Brush and grass are cut by loose blades hung in pairs, back to back, on a rotor turning at 2,570 rpm, with 12,000 blades needed a year. Each pair swings on a bush 16 mm in diameter and 9 mm long, between two lugs of 16 mm end radius, its pin 80 mm from the rotor's axis and about 35 mm clear of the rotor tube; pairs stand 25 mm apart along the rotor, and the tips should run at about 170 mm radius. The blades meet soil and stones, wear out, and are changed by dealers.

A pair of bent blades forms a Y about 72 mm wide, so neighbouring pairs, 25 mm apart, overlap and leave no uncut strip. Each is cut from 4 mm C45, bent 36°, then hardened to 45 HRC, hard enough to hold an edge but not so brittle that stones snap it.

The shank runs straight for 45 mm, which brings the bend well clear of the lugs. Two 4 mm shanks on the 9 mm bush leave 1 mm of play, and the 16.6 mm hole lets them swing freely. The shank is 36 mm wide. At speed a blade of 0.13 kg pulls with 0.13 × 0.126 m × (269 rad/s)² = 1.2 kN, on average only 15 MPa beside the hole. The bend carries more: the 0.073 kg beyond it pulls with 0.78 kN, 16.5 mm off the middle of the shank's thickness. That is 13 N·m on a section of 36 × 4² / 6 = 96 mm³, or about 135 MPa, still far below the 1,000 MPa and more at which C45 of 45 HRC yields.

The blade widens to 50 mm. Both edges have three notches to grip stems and a 30° bevel with a 0.8 mm land, so a worn blade can be turned round and used again.

CAD program (CadQuery, mm):

```python
"""Flail. Half of a Y pair; both edges are serrated and bevelled, so that it can be turned round."""

from math import cos, radians, sin, tan
import cadquery as cq

BUSH = (16, 10.2, 9)
FLAIL_SHEET, FLAIL_SHANK, FLAIL_BLADE, FLAIL_BEND, FLAIL_WIDTHS, FLAIL_RADIUS = 4, 45, 55, 36, (36, 50), 8
FLAIL_WING, BEVEL, BEVEL_LAND, BEVEL_START, SERRATIONS, SERRATION_PITCH = 16, 30, 0.8, 10, 3, 10
SIDES = (-1, 1)


def polar(radius, angle, centre=(0, 0)):
    return centre[0] + radius * cos(radians(angle)), centre[1] + radius * sin(radians(angle))


BLADE_PLANE = cq.Plane(
    origin=(FLAIL_SHANK, 0, 0),
    xDir=(cos(radians(FLAIL_BEND)), 0, sin(radians(FLAIL_BEND))),
    normal=(-sin(radians(FLAIL_BEND)), 0, cos(radians(FLAIL_BEND))),
)


def flail_blank():
    shank, blade = (w / 2 for w in FLAIL_WIDTHS)
    tip = polar(FLAIL_BLADE, FLAIL_BEND, (FLAIL_SHANK, 0))
    inner = (FLAIL_SHANK - FLAIL_SHEET * tan(radians(FLAIL_BEND / 2)), FLAIL_SHEET)
    strip = (
        cq.Workplane("XZ")
        .polyline([(0, 0), (FLAIL_SHANK, 0), tip, polar(FLAIL_SHEET, FLAIL_BEND + 90, tip), inner, (0, FLAIL_SHEET)])
        .close()
        .extrude(shank, both=True)
        .edges(cq.selectors.NearestToPointSelector((FLAIL_SHANK, 0, 0)))
        .fillet(FLAIL_RADIUS + FLAIL_SHEET)
        .edges(cq.selectors.NearestToPointSelector((inner[0], 0, inner[1])))
        .fillet(FLAIL_RADIUS)
    )
    eye = cq.Workplane("XY").circle(shank).extrude(FLAIL_SHEET)
    wings = (
        cq.Workplane(BLADE_PLANE)
        .polyline([(FLAIL_WING - 5, -shank), (FLAIL_WING, -blade), (FLAIL_BLADE, -blade), (FLAIL_BLADE, blade), (FLAIL_WING, blade), (FLAIL_WING - 5, shank)])
        .close()
        .extrude(FLAIL_SHEET)
    )
    serrations = (
        cq.Workplane(BLADE_PLANE)
        .workplane(offset=-1)
        .center((FLAIL_WING + FLAIL_BLADE) / 2, 0)
        .rarray(SERRATION_PITCH, 2 * blade, SERRATIONS, 2)
        .circle(5 / 2)
        .extrude(FLAIL_SHEET + 2)
    )
    bore = cq.Workplane("XY", origin=(0, 0, -1)).circle((BUSH[0] + 0.6) / 2).extrude(FLAIL_SHEET + 2)
    return strip.union(eye).union(wings).cut(serrations).cut(bore)


blade, run = FLAIL_WIDTHS[1] / 2, (FLAIL_SHEET - BEVEL_LAND) / tan(radians(BEVEL))
bevel_plane = cq.Plane(
    origin=BLADE_PLANE.toWorldCoords((BEVEL_START, 0, 0)),
    xDir=(0, 1, 0),
    normal=BLADE_PLANE.xDir,
)
part = flail_blank()
for s in SIDES:
    wedge = (
        cq.Workplane(bevel_plane)
        .polyline([(s * blade, BEVEL_LAND), (s * blade, FLAIL_SHEET), (s * (blade - run), FLAIL_SHEET)])
        .close()
        .extrude(FLAIL_BLADE)
    )
    part = part.cut(wedge)

result = part
```
